A 2.5 kW servo motor swings a robot arm about its waist through a first gear stage. Design the small gear on the motor's shaft.

- Datum: the motor's flange face. The shaft is 24 mm across with an 8 mm key. It is free from 5 mm, where a 28 mm shoulder ends, to 38 mm, its tip.
- The mating gear has 84 teeth of module 2 at 20°. Its face lies 22 to 38 mm from the datum, 108 mm off the shaft's axis.
- Peak torque 17 N m, reversing at every move, at up to 5,000 rpm.
- Motor and gear go in together through a hole of 58 mm.
- The gear must not creep along the shaft.
- It runs in grease. Hardened teeth cannot be ground in this shop.
- 300 a year.

With 84 teeth opposite and 108 mm between the axes, module 2 leaves 24 teeth. They are 52 mm over the tips and pass the 58 mm hole with 3 mm to spare all round.

The pinion meets each of its teeth 3.5 times as often as the wheel does, so it is 16MnCr5 with hardened teeth. They are hobbed before hardening; the bore is ground afterwards, so that the gear runs true on the shaft. The toothed part is 17 mm wide, 1 mm more than its mate, and covers it fully.

Toward the motor follows a hub of 40 mm. It is smaller than the 43 mm root circle, so the hob runs out freely. An M4 set screw there, opposite the keyway, holds the gear along the shaft.

The keyway is broached through. Its corners leave 5.7 mm of steel under the tooth roots. The key carries 17 / 0.012 = 1.4 kN.

The model, in CadQuery:

```python
"""Waist pinion. The motor's flange face lies at z = 119, and its shaft points down to its tip at z = 81."""

import math
import cadquery as cq

LEAD_IN = 0.5
PRESSURE_ANGLE, BACKLASH = 20, 0.08
HUB_GAP = 5
SET_SCREW_BELOW_MOTOR = 10.5

MODULE, TEETH = 2, 24
GEAR_Z, GEAR_WIDTH, MOTOR_Z = 81, 16, 119
SHAFT = 24
KEY_WIDTH, KEY_REACH = 8, 15.3  # DIN 6885; reach is the keyway's floor from the axis
SET_SCREW = 4

z0, z1 = GEAR_Z, MOTOR_Z - HUB_GAP
teeth_z1 = GEAR_Z + GEAR_WIDTH + 1
tip = MODULE * (TEETH + 2) / 2
hub = MODULE * (TEETH - 4) / 2
bore = SHAFT / 2
set_z = MOTOR_Z - SET_SCREW_BELOW_MOTOR


def polar(radius, angle):
    return radius * math.cos(math.radians(angle)), radius * math.sin(math.radians(angle))


def involute(angle):
    return math.tan(angle) - angle


def tooth_gaps():
    """What the hob takes: the ring outside an involute gear's outline, with a tooth on +x."""
    pitch, angle = MODULE * TEETH / 2, math.radians(PRESSURE_ANGLE)
    base, step = pitch * math.cos(angle), 360 / TEETH

    def half(r):
        at_pitch = (math.pi * MODULE / 2 - BACKLASH) / (2 * pitch)
        return math.degrees(at_pitch + involute(angle) - involute(math.acos(min(1, base / r))))

    radii = (pitch - 1.25 * MODULE, pitch, pitch + 1.05 * MODULE)
    gaps = (
        cq.Workplane("XY", origin=(0, 0, z0 - 1))
        .circle(pitch + 3 * MODULE)
        .moveTo(*polar(radii[0], half(radii[0]) - step))
    )
    for k in range(TEETH):
        rising = [polar(r, k * step - half(r)) for r in radii]
        falling = [polar(r, k * step + half(r)) for r in radii[::-1]]
        gaps = (
            gaps.lineTo(*rising[0])
            .threePointArc(rising[1], rising[2])
            .lineTo(*falling[0])
            .threePointArc(falling[1], falling[2])
        )
    return gaps.close().extrude(teeth_z1 - z0 + 2)


blank = (
    cq.Workplane("XZ")
    .polyline([
        (tip - LEAD_IN, z0),
        (tip, z0 + LEAD_IN),
        (tip, teeth_z1 - LEAD_IN),
        (tip - LEAD_IN, teeth_z1),
        (hub, teeth_z1),
        (hub, z1 - LEAD_IN),
        (hub - LEAD_IN, z1),
        (bore + LEAD_IN, z1),
        (bore, z1 - LEAD_IN),
        (bore, z0 + LEAD_IN),
        (bore + LEAD_IN, z0),
    ])
    .close()
    .revolve(360, (0, 0, 0), (0, 1, 0))
)

keyway = cq.Workplane("XY", origin=(0, 0, z0)).box(
    KEY_REACH, KEY_WIDTH, z1 - z0, centered=(False, True, False)
)

# M4 through the hub, opposite the keyway.
set_screw_hole = (
    cq.Workplane("YZ", origin=(0, 0, set_z)).circle(SET_SCREW / 2).extrude(-(hub + 1))
)

result = blank.cut(keyway).cut(set_screw_hole).cut(tooth_gaps())
```
